- Ties together the two fixed tubes of a cornet's valve slide, so that they stay parallel and the U-shaped slide runs freely.
- Both tubes are straight, 14 mm outside and parallel, with axes 21 mm apart. Datum: the lower tube's axis.
- The tie sits 29 mm from the valve's axis; the tubes run from the valve to 64 mm.
- The inner tubes have only 0.04 mm of play on diameter.
- None of the instrument's rated loads passes through it. It sees the player's grip and the push of the slide being shut.
- Sweat; visible from outside.
- 3,000 a year.

Only 7 mm separates the tubes, and 0.04 mm of slide play means the tie must not pull them out of line. It therefore needs a stiff short post and feet that follow the tubes closely.

I cast it in one piece in CC754S brass. The two seats are then cut with a 14 mm drill, because a cast surface would not match the tubes well enough for a thin solder joint. Tumbling and buffing finish it. Lacquer waits until the tie is soldered to its tubes, because solder does not take on a lacquered seat and the heat would burn the film.

The post is 4 mm thick. Each foot is a curved diamond 1 mm thick, about 14.7 mm along the tube and 10.2 mm across. The length along the tube resists tilting, and the pointed ends keep the foot light. Corners are rounded to 0.8 mm so that they neither catch the hand nor cast poorly.

The part in OpenSCAD (millimetres):

```openscad
// First slide brace.

$fn = 96;

SLEEVE = 14;
SLIDES = [[180, -8, 13]]; // bearing, lower leg, upper leg
FOOT = 1;
POST = 4;

near = SLEEVE / 2;
far = SLEEVE / 2;
across = SLIDES[0][2] - SLIDES[0][1];
post = across - near - far;

// The drill that copes a foot to a tube along x.
module seat_room(r, more = 0) {
    rotate([0, 90, 0])
        cylinder(r = r + more, h = 44, center = true);
}

module diamond(length, width, z, height) {
    translate([0, 0, z])
        linear_extrude(height)
            offset(r = 0.8)
                offset(delta = -0.8)
                    polygon([
                        [length / 2, 0],
                        [0, width / 2],
                        [-length / 2, 0],
                        [0, -width / 2]
                    ]);
}

module foot(r, length = 16) {
    intersection() {
        diamond(length, 1.5 * r, 0.6 * r, r);
        seat_room(r, FOOT);
    }
}

module brace() {
    difference() {
        union() {
            translate([0, 0, near + post / 2])
                cylinder(d = POST, h = post + 1, center = true);
            foot(near);
            translate([0, 0, across])
                rotate([180, 0, 0])
                    foot(far);
        }
        seat_room(near);
        translate([0, 0, across])
            seat_room(far);
    }
}

brace();
```
